A drone's motor sits on a mount whose half-cradle holds the arm tube from below. Design the upper half, which locks the tube in.

Datum: the tube's axis, with x measured from the rotor's axis, outward positive. The tube is laminate, 40 outside. The cradle runs from x −98 to −48, where a wall of the mount rises, and is 46 across outside. Its ears lie with their top faces level with the tube's axis, 62 wide over both sides, from x −88 to −66. They have four tapped M3 holes at x −82 and −72, y ±26.5.

At the rotor's full thrust of 150 N the tube presses up on this piece with about 260 N, mostly at its inboard end. The tube must neither turn nor creep under vibration, nor be crushed by a heavy hand on the key. It is out in spray and dust. Build rate: 1,800 a year.

The cap must pinch a laminate tube by a set amount, however hard the screws are turned. So its ears, not the tube, take the last of the tightening: with the bore resting on the tube, they stand 0.3 above the mount's. The screws close that gap, pinch the tube by 0.3, and then draw metal on metal.

A half-shell with two ears has no undercut, so at 1,800 a year it is die cast in A380, parted under the ears, with 2° of draft on them. The shell is 3 thick, to match the cradle, and stops 0.2 short of the mount's wall. The ears are 5 thick. With the 260 N taken at x −90, outside the screws, the inboard pair carries 260 × 18 / 10 = 470 N, or 235 N each, which bends the ears very little.

The four 3.4 clearance holes are drilled in a jig before painting. At the inboard end the outside ramps down by 2.2 over 4 mm.

The part in CadQuery (millimetres):

```python
"""Mount cap."""

from math import radians, tan
import cadquery as cq

CLEAR = {3: 3.4, 4: 4.5, 5: 5.5, 6: 6.6}  # ISO 273 medium clearance holes
TUBE_D = 40
CAST_DRAFT = 2
CRADLE_D = 46
CRADLE_X = (-98, -48)
RAMP = (4, 2.2)
CAP_SCREWS_X = (-82, -72)
CAP_SCREW_Y = 26.5
CAP_W = 62
CAP_GAP = 0.3
CAP_EAR = 5
BOTH = (1, -1)


def tand(angle):
    return tan(radians(angle))


CAP_SPOTS = [(x, s * CAP_SCREW_Y) for x in CAP_SCREWS_X for s in BOTH]


def saddle(end):
    """The outside of cradle and cap, with a ramp down to the tube."""
    return (
        cq.Workplane("XY")
        .polyline([
            (CRADLE_X[0], 0),
            (CRADLE_X[0], CRADLE_D / 2 - RAMP[1]),
            (CRADLE_X[0] + RAMP[0], CRADLE_D / 2),
            (end, CRADLE_D / 2),
            (end, 0),
        ])
        .close()
        .revolve(360, (0, 0, 0), (1, 0, 0))
    )


def saddle_ears():
    outline = (
        cq.Sketch()
        .rect(CAP_SCREWS_X[1] - CAP_SCREWS_X[0] + 12, CAP_W)
        .vertices()
        .fillet(3)
    )
    return (
        cq.Workplane("XY", origin=(sum(CAP_SCREWS_X) / 2, 0, CAP_GAP))
        .placeSketch(outline)
        .extrude(CAP_EAR, taper=CAST_DRAFT)
    )


CAP_END = CRADLE_X[1] - 0.2


def mount_cap_casting():
    """Its ears seat on the mount's once the tube is pinched by CAP_GAP."""
    lean = tand(CAST_DRAFT / 2)
    top = CRADLE_D / 2 + 1
    # Upper half, with drafted end faces
    envelope = (
        cq.Workplane("XZ")
        .polyline([
            (CRADLE_X[0] + lean * CAP_GAP, CAP_GAP),
            (CAP_END - lean * CAP_GAP, CAP_GAP),
            (CAP_END - lean * top, top),
            (CRADLE_X[0] + lean * top, top),
        ])
        .close()
        .extrude(CAP_W / 2, both=True)
    )
    tube = (
        cq.Workplane("YZ", origin=(CRADLE_X[0], 0, 0))
        .circle(TUBE_D / 2)
        .extrude(CAP_END - CRADLE_X[0])
    )
    return saddle(CAP_END + 1).intersect(envelope).union(saddle_ears()).cut(tube)


blank = mount_cap_casting()
bores = (
    cq.Workplane("XY", origin=(0, 0, CAP_GAP))
    .pushPoints(CAP_SPOTS)
    .circle(CLEAR[3] / 2)
    .extrude(CAP_EAR)
)

result = blank.cut(bores)
```
